A hydraulic cylinder tilts the head of a glass manipulator sideways. Its rod eye is 24 mm wide, takes a 20 mm pin and sits between two equal lugs, one of which is to be designed. Each lug hangs in the corner where a box's upright side meets the underside of a level arm. From that corner the pin's centre is 83 mm outward and 77 mm down. The arm is 60 mm wide and runs 118 mm out; the box's side goes on 18 mm below the corner. At relief pressure the cylinder pushes with 32 kN, shared by the pair, outward and 24 to 58° upward. The joint swings slowly, outdoors. 24 lugs a year.

Each lug takes 16 kN. In 12 mm of S355 the 20 mm pin bears with 16,000 / (20 × 12) = 67 MPa, and two lugs round a 25 mm gap still leave 5.5 mm of the arm's width on each side for the welds.

The push acts well below the arm and bends the lug at its root, with about 1.4 kN m at the flattest angle. I therefore let the root run 72 mm along the arm, where it sees about 140 MPa, and down the 18 mm of box side as well. The outline then narrows in straight lines to a round end of 27 mm radius, which leaves 17 mm of metal round the hole.

The lug is cut by laser and its hole reamed to 20 mm while it is still flat. The pair is then welded round a mandrel, so that the two holes stay in line.

CAD program (build123d, mm):

```python
"""Roll lug. The origin is the axis on which the head tilts sideways: the corner of box and arm lies at (-113, -44), outward is -x and up is +y."""

import math
from functools import cache
from build123d import *

PIN_D = 20
LUG_T = 12
ROLL_EYE = (-196, -121)
BOX_Y = 113
BOX_BOTTOM = -62
OUTRIGGER = (60, 40)
OUTRIGGER_Z = -24
ROLL_LUG = [(-BOX_Y, OUTRIGGER_Z - OUTRIGGER[1] / 2), (-185, OUTRIGGER_Z - OUTRIGGER[1] / 2), (*ROLL_EYE, 27), (-BOX_Y, BOX_BOTTOM)]


def outline(nodes):
    """A sketch bounded by straight lines that run tangent onto the arcs among its nodes."""
    nodes, lines, edges = [(*n, 0)[:3] for n in nodes], [], []
    for (x0, y0, r0), (x1, y1, r1) in zip(nodes, nodes[1:] + nodes[:1]):
        heading = math.atan2(y1 - y0, x1 - x0) - math.asin((r1 - r0) / math.hypot(x1 - x0, y1 - y0))
        right = Vector(math.sin(heading), -math.cos(heading))
        lines.append((Vector(x0, y0) + right * r0, Vector(x1, y1) + right * r1))
    for node, before, after in zip(nodes, lines[-1:] + lines, lines):
        if node[2]:
            edges.append(Edge.make_tangent_arc(before[1], before[1] - before[0], after[0]))
        edges.append(Edge.make_line(*after))
    face = Face(Wire(edges))
    return Sketch([face if face.normal_at().Z > 0 else -face])


def holes(points, d, plane=Plane.XY):
    with Locations(plane), Locations(*points):
        Cylinder(d / 2, 2000, mode=Mode.SUBTRACT)


@cache
def make_roll_lug():
    with BuildPart() as lug:
        extrude(outline(ROLL_LUG), LUG_T)
        holes([ROLL_EYE], PIN_D)
    return lug.part


result = make_roll_lug()
```
